Two levers of a burette clamp share one pivot, and this spring drives them apart to close the jaws. It sits round a 15 mm arbor in a drum of 22.6 mm bore, with 17 mm of room along the axis. Each lever has a slot 3 mm wide and 15.5 mm long for one end of the spring; the ends bear on the slot sides 9.5 mm from the axis. With the jaws shut the slots point opposite ways, and opening the clamp winds the spring 78° further.

Wound 12° from shut it must give at least 180 N·mm to hold the thinnest tube. At 78° it may give no more than 950 N·mm, or the fingers work too hard. It has to survive 20,000 full openings, with rinse water and some dilute bleach getting in. One goes in each clamp, 50,000 a year.

The drum and arbor leave a narrow ring, and the torque must not climb too fast, so I want many coils of fairly thick wire. Seven coils of 2 mm stainless 301 at 18.5 mm mean diameter give 6.4 N·mm a degree. They are wound nearly close, at 2.05 mm pitch, and take 16.4 mm of the 17 mm.

With 35° of preload the spring gives 222 N·mm shut, 299 at 12° and 718 at 78°, inside both limits. The stress at full opening is 718 / 0.785 = 915 MPa in straight wire, and the coil's curve raises it on the inside to 1.088 × 915 = 995 MPa; that is high, so the life needs a test. Winding narrows the bore from 16.5 to 15.9 mm, still wider than the arbor.

Whole turns leave the two straight 14 mm legs pointing opposite ways as fitted, tangent to the coil, so they drop into the slots without hooks. A CNC wire former makes leg, coil and leg in one run, with the free angle 35° wider.

The part in CadQuery (millimetres):

```python
"""Spring. Whole turns, with a straight leg at each end.

Drawn as fitted with the jaws shut; free, it is wound 35 degrees less.
The origin is on the coil's axis, level with the first leg. In the clamp the legs press the coil
against the arbor, so the pivot axis lies at x = 0.75 and the legs' outer sides are 9.5 from it.
"""

import cadquery as cq

WIRE_D, COIL_D, COIL_PITCH, COILS, LEG_L = 2, 18.5, 2.05, 7, 14
COIL_H = COILS * COIL_PITCH

r = COIL_D / 2
wire = cq.Wire.assembleEdges(
    [
        cq.Edge.makeLine(cq.Vector(r, -LEG_L, 0), cq.Vector(r, 0, 0)),
        *cq.Wire.makeHelix(COIL_PITCH, COIL_H, r).Edges(),
        cq.Edge.makeLine(cq.Vector(r, 0, COIL_H), cq.Vector(r, LEG_L, COIL_H)),
    ]
)

spring = (
    cq.Workplane(cq.Plane(origin=(r, -LEG_L, 0), xDir=(1, 0, 0), normal=(0, 1, 0)))
    .circle(WIRE_D / 2)
    .sweep(wire, transition="transformed")
)

result = spring
```
